Joining a buyer's servo to a planetary reducer, this part carries 1.27 N m at 3,000 rpm, both ways; the need is 400 a year. All heights are from the motor's mounting face. The motor shaft is plain, 14 across and 30 long, on a pilot up to 3 high. Two clamp halves of 17 bore, 10 wide, close round this part at 11, each with a 2 mm locating pin pointing inward. A 25×32×4 lip seal sits at 17.5 to 21.5 and a single 20×37×9 ball bearing at 23 to 32. A sun gear with a shank of 8.03 by 9 must be carried with its shoulder at 40.5. From 38.5 up, it passes through a turning cover with a 14 hole.

Motor shaft and sun gear have to share one axis at 3,000 rpm, so both bores, the bearing seat and the seal's land are ground in one holding. The part is turned from 42CrMo4 and is 35 long.

At the motor end it is a sleeve only 1.5 thick, with a slit 1 wide through both walls, so that the clamp can press it on to the shaft. Two 2.3 holes a quarter turn from the slit take the clamp's pins. The 14 bore goes 1 beyond the shaft's end.

The seal's land is 25 across and runs at π × 0.025 × 50 = 3.9 m/s, so it is induction-hardened. A 30 degree ramp leads down from it to open the lip. The 20 mm seat follows, with an undercut at its shoulder and a circlip groove above the bearing. The nose is 13, which clears the cover by 0.5, and its 8 mm bore takes the sun in a press fit.

The part in CadQuery (millimetres):

```python
"""Input hub. Its motor end is at z = 0, which is 5.5 above the motor's mounting face; the sun's end is up."""

from math import dist, radians, tan
import cadquery as cq

LEAD, EDGE = 0.5, 0.3  # lead-in chamfer, broken edge
TIGHT = 0.012  # interference of a bearing seat
RAMP = 30  # degrees of the lead-in that opens a seal's lip
RELIEF_W, RELIEF = 1.1, 0.4  # undercut at a ground shoulder: width, diameter less
B6904 = (20, 37, 9)  # open, runs in the reducer's grease
INPUT_SEAL = (25, 32, 4)
CIRCLIP = {17: (16.2, 1.1, 1, 2.3, 3.8), 20: (19, 1.3, 1.2, 2.6, 4), 35: (37, 1.6, 1.5, 3.4, 5.4), 37: (39, 1.6, 1.5, 3.6, 5.4)}
MOTOR_SHAFT = 14
MOTOR_SHAFT_L = 30
ACCESS_Z = 11
Z_INPUT_BEARING = 23
Z_HUB = 5.5
HUB_L = 35
HUB_NOSE_D = 13
HUB_NOSE_L = 5
HUB_RAMP = 2.5  # less than the seal's land, on the diameter
HUB_SLEEVE_D = 17
HUB_SLIT = 1
CLAMP_W = 10
CLAMP_PIN_HOLE = 2.3  # in the sleeve, for the pin that keeps a slack clamp at its height and square to the slit
HUB_SLEEVE_L = ACCESS_Z + CLAMP_W / 2 - Z_HUB
HUB_BORE_L = MOTOR_SHAFT_L + 1 - Z_HUB
SUN_SHANK_D = 8


def chamfered(corners):
    """The points (diameter, z) of a half section whose corners are (diameter, z) or (diameter, z, chamfer)."""
    points = []
    for k, (d, z, *size) in enumerate(corners):
        for other in (corners[k - 1], corners[(k + 1) % len(corners)]) if size else ():
            share = size[0] / dist((d / 2, z), (other[0] / 2, other[1]))
            points.append((d + (other[0] - d) * share, z + (other[1] - z) * share))
        if not size:
            points.append((d, z))
    return points


def half_section(corners):
    return cq.Workplane("XZ").polyline([(d / 2, z) for d, z in chamfered(corners)]).close()


def groove(seat, z):
    """The corners of a circlip groove that starts at z."""
    d, width = CIRCLIP[round(seat)][:2]
    return [(seat, z), (d, z), (d, z + width), (seat, z + width)]


def undercut(d, z, way=1):
    """The corners of the relief in a seat whose shoulder is at z, from the shoulder on."""
    return [(d - RELIEF, z), (d - RELIEF, z + way * RELIEF_W), (d, z + way * RELIEF_W)]


def ramp(land, end, z, way=1):
    """The corners of a seal's lead-in, from the diameter land down to the diameter end at z."""
    return [(land, z - way * (land - end) / 2 / tan(radians(RAMP))), (end, z)]


SEAT_6904 = B6904[0] + TIGHT
HUB_SEAT, HUB_STEP, HUB_CLAMP = Z_INPUT_BEARING - Z_HUB, HUB_L - HUB_NOSE_L, ACCESS_Z - Z_HUB
HUB_LAND = ramp(INPUT_SEAL[0], INPUT_SEAL[0] - HUB_RAMP, HUB_SEAT)
HUB_SECTION = [
    (MOTOR_SHAFT, 0, EDGE), (HUB_SLEEVE_D, 0, EDGE), (HUB_SLEEVE_D, HUB_SLEEVE_L), (INPUT_SEAL[0], HUB_SLEEVE_L, LEAD), *HUB_LAND,
    *undercut(SEAT_6904, HUB_SEAT), *groove(SEAT_6904, HUB_SEAT + B6904[2]), (SEAT_6904, HUB_STEP, LEAD), (HUB_NOSE_D, HUB_STEP),
    (HUB_NOSE_D, HUB_L, EDGE), (SUN_SHANK_D, HUB_L, EDGE), (SUN_SHANK_D, HUB_BORE_L), (MOTOR_SHAFT, HUB_BORE_L)]

slit = cq.Workplane("XY").box(2 * HUB_SLEEVE_D, HUB_SLIT, HUB_SLEEVE_L - LEAD, centered=(True, True, False))
pin_hole = cq.Workplane("XZ", origin=(0, 0, HUB_CLAMP)).circle(CLAMP_PIN_HOLE / 2).extrude(HUB_SLEEVE_D, both=True)

result = half_section(HUB_SECTION).revolve(360, (0, 0, 0), (0, 1, 0)).cut(slit).cut(pin_hole)
```
